Each sprung wheel of a pavement robot slides up and down on two upright 12 mm rods. This part holds the rods' lower ends under the chassis and ends the downward travel.

Heights are from the ground, y is fore and aft from the wheel's axis. The chassis plate's underside is at 100, with M6 bolts coming down through it at y = ±80. The rods stand at y = ±42, end at 45 and are tapped M6. On them slides a carrier 114 long and 30 wide; its underside is at 70 and may sink to 53, where it must meet a rubber buffer 15 x 8 with an M4 x 6 stud.

At the rods' feet expect 195 N fore and aft and 125 N sideways. Keep everything, screw heads included, 35 above the ground. It gets road spray. 120 a year.

A U with two feet does all of this, so I cut it from 3 mm S235, fold it four times and powder-coat it against the spray. A milled bracket would take longer to make.

The floor's upper face is at 45, where the rods stand; an 8 mm buffer on it meets the carrier at exactly 53. The underside is then at 42, and button heads still clear 38. The legs are 122 apart inside, which leaves the carrier 4 mm at each end.

The strip is 32 wide. Fore and aft, 195 N on two legs with a 55 mm lever gives 5.4 N m each: 112 MPa in a leg, and 153 MPa across the foot beside its 8.7 mm hole, under the steel's 235. Sideways the legs stand on edge and hardly notice.

The feet take clinch nuts, so the bolts can be driven from above. The buffer's M4 thread is cut straight in the sheet, four turns for a stop that only carries rubber.

The model, in build123d:

```python
"""Guide stirrup. Hangs under the chassis plate, and carries the rods and the droop stop."""

from build123d import *

SIDES = (1, -1)  # fore, aft
STEEL_T = 3
CLEAR = {3: 3.4, 4: 4.5, 5: 5.5, 6: 6.6, 10: 11}  # clearance holes
CLINCH = {4: (5.4, 7.9, 2), 6: (8.7, 11, 4)}  # self-clinching nuts: shank, body, height
WING_Z = 100
CARRIER_Z0 = 70
DROOP = 17
GUIDES = [(0, s * 42) for s in SIDES]
DROOP_H = 8
BRIDGE_HALF = 61
BRIDGE_W = 32
BRIDGE_FOOT = 92
BRIDGE_BOLT = 80
STIRRUP_Z = CARRIER_Z0 - DROOP - DROOP_H


def level(z):
    return Plane.XY.offset(z)


def holes(plane, points, d, depth):
    """Round holes at points of a plane, into the piece behind it."""
    with Locations(*[plane.location * Pos(*p) for p in points]):
        Cylinder(d / 2, depth, align=(Align.CENTER, Align.CENTER, Align.MAX), mode=Mode.SUBTRACT)


def folded(plane, points, t):
    """The section of bent sheet along a centre line, with inner radii of one thickness."""
    with BuildSketch(plane) as section:
        with BuildLine():
            FilletPolyline(*points, radius=1.5 * t)
        trace(line_width=t)
    return section.sketch


def hat(half, foot, low, high, t):
    """Centre line of a top-hat section whose feet lie on low and whose crown ends at high; half: inside."""
    right = [(half + t / 2, high - t / 2), (half + t / 2, low + t / 2), (foot, low + t / 2)]
    return [(-x, z) for x, z in right[::-1]] + right


t = STEEL_T
with BuildPart() as stirrup:
    extrude(folded(Plane.YZ, [(y, -z) for y, z in hat(BRIDGE_HALF, BRIDGE_FOOT, -WING_Z, t - STIRRUP_Z, t)], t), BRIDGE_W / 2, both=True)
    holes(level(WING_Z), [(0, s * BRIDGE_BOLT) for s in SIDES], CLINCH[6][0], t)
    holes(level(STIRRUP_Z), GUIDES, CLEAR[6], t)
    holes(level(STIRRUP_Z), [(0, 0)], 4, t)

result = stirrup.part
```
